Needed: the joint between a shut-off valve and the aluminium spray tube of a cleaning drone.

- Valve side: female G1/4 port, 11 mm deep, sealed on its face by a 2 mm bonded seal.
- Tube side: 16 mm outside, its end reamed to 12.5 mm for 23 mm of depth. The joint is permanent and is not to be threaded.
- Between seal and tube there must be room for a spanner.
- Water at 10 bar, tested at 25 bar; about 6 L/min.
- Other parts carry the tube's weight, so pressure is the only load to count.
- The water may hold cleaning agents.
- 60 a year.

One end screws in and the other is glued, so this is a turned piece of stainless steel, which stands the water and keeps a sound thread.

The G1/4 end is 11 mm long. Its last 2.5 mm are a relief groove, so that the collar meets the seal squarely. The 22 mm collar is 6 mm thick, with flats for a 19 mm spanner.

The spigot is 12.35 mm across and 20 mm long, which leaves 0.075 mm all round for glue. An O-ring sits near its inner end, squeezed by a fifth, and keeps water away from the 15 mm of glue behind it. At 25 bar the water pushes with 2.5 × 123 = 307 N. Over about 580 mm² of glue that is 0.5 MPa.

The bore is 6.5 mm. It leaves 1.8 mm of wall under the O-ring's groove, and the water runs at about 3 m/s.

The part in build123d (millimetres):

```python
"""Pipe nipple."""

from build123d import *

RING_ROOM = 1.2
LANCE_REAM = 12.5
G14_D = 13.157
G14_L = 11
NIPPLE_D = 22
NIPPLE_AF = 19
NIPPLE_COLLAR = 6
NIPPLE_SPIGOT = 20
NIPPLE_BORE = 6.5
NIPPLE_GROOVE_W = 2
NIPPLE_GROOVE_Z = 21
SIDES = (1, -1)


def outline(points, plane=Plane.XY, radius=0):
    """A sketch through the points; a point's third number, or radius, rounds its corner."""
    flat = [p[:2] for p in points]
    area = sum(a[0] * b[1] - b[0] * a[1] for a, b in zip(flat, flat[1:] + flat[:1]))
    with BuildSketch(plane) as sketch:
        Polygon(*(flat if area > 0 else flat[::-1]), align=None)
        for p in points:
            if r := p[2] if len(p) > 2 else radius:
                fillet(sketch.vertices().sort_by_distance((p[0], p[1], 0))[0], r)
    return sketch.sketch


def section(points):
    """Half of a round piece about z, as (diameter, z)."""
    return outline([(p[0] / 2, *p[1:]) for p in points], Plane.XZ)


def slab(x, y, z, mode=Mode.ADD):
    """A box between the ends x, y and z."""
    with Locations((sum(x) / 2, sum(y) / 2, sum(z) / 2)):
        Box(abs(x[1] - x[0]), abs(y[1] - y[0]), abs(z[1] - z[0]), mode=mode)


NIPPLE_SPIGOT_D, NIPPLE_GROOVE_D, RELIEF_W = LANCE_REAM - 0.15, LANCE_REAM - 2 * RING_ROOM, 2.5
NIPPLE_TOP = NIPPLE_COLLAR + NIPPLE_SPIGOT

start, end = NIPPLE_GROOVE_Z, NIPPLE_GROOVE_Z + NIPPLE_GROOVE_W
groove = [(NIPPLE_SPIGOT_D, start), (NIPPLE_GROOVE_D, start), (NIPPLE_GROOVE_D, end), (NIPPLE_SPIGOT_D, end)]
with BuildPart() as part:
    revolve(section([(NIPPLE_BORE, -G14_L), (G14_D - 2, -G14_L), (G14_D, 1 - G14_L), (G14_D, -RELIEF_W), (11.2, -RELIEF_W), (11.2, 0), (NIPPLE_D, 0), (NIPPLE_D, NIPPLE_COLLAR),
                     (NIPPLE_SPIGOT_D, NIPPLE_COLLAR), *groove, (NIPPLE_SPIGOT_D, NIPPLE_TOP - 0.5), (NIPPLE_SPIGOT_D - 1, NIPPLE_TOP), (NIPPLE_BORE, NIPPLE_TOP)]), Axis.Z)
    for s in SIDES:
        slab((s * NIPPLE_AF / 2, s * NIPPLE_D), (-NIPPLE_D, NIPPLE_D), (0, NIPPLE_COLLAR), Mode.SUBTRACT)

result = part.part
```
